Between the spinning rotor of a 400 V servomotor and its stationary winding, something must hold the winding's inner face, keep casting resin out of the bore and insulate. The rotor is 64.2 mm across and turns at up to 5,500 rpm; the winding's inner wires lie on 66.2 mm, as does the bore of a connection board. Measured from the motor's mounting face, the resin runs from 15 to 131.5 mm, loose phase leads circle behind it at about 135 mm, and the rear shield's web stands at 138 mm; the winding may reach 155 °C, and 1,200 are needed a year.

Only 1 mm of radius lies between rotor and wires, and it has to hold both this wall and the running gap. A 0.4 mm wall on a 66 mm outside leaves 0.5 mm of air round the rotor and 0.1 mm for the wires to slide over.

Metal is ruled out: the magnets' field sweeps through it, and eddy currents would heat it and brake the rotor. Glass-filled PPS insulates, bears the winding's heat and stays stiff while the resin is poured round it.

The shape is a plain tube, but stock tube of this plastic has a far thicker wall, so it is bored, then turned on a mandrel down to 0.4 mm and cut to length. At 121 mm it starts flush with the front resin and ends at 136 mm. The last 4.5 mm stand free behind the resin as a fence that keeps the phase leads off the rotor, 2 mm short of the shield's web.

CAD program (CadQuery, mm):

```python
"""Bore liner. z = 0 is its front end, 15 mm behind the motor's mounting face; z points rearward."""

import cadquery as cq

YOKE_BORE = 74
FILM_T, FILM_PLAY = 0.25, 0.1
SLEEVE_D = YOKE_BORE - 2 * FILM_PLAY
WIRE_D = 0.7
ROW_PITCH = 0.8
LAYER_GAP = WIRE_D + FILM_T + 2 * FILM_PLAY
FILM_R = SLEEVE_D / 2 - FILM_T - FILM_PLAY - WIRE_D / 2 - ROW_PITCH - LAYER_GAP / 2  # the phase film, between the two layers
TUBE_WALL = 0.4
LINER_D = 2 * (FILM_R - LAYER_GAP / 2 - ROW_PITCH - FILM_PLAY) - WIRE_D
LINER_L = 121  # behind the potting it keeps the leads away from rotor and shield
d = LINER_D
wall = TUBE_WALL
length = LINER_L

ring = cq.Workplane("XY").circle(d / 2).circle(d / 2 - wall).extrude(length)

result = ring
```
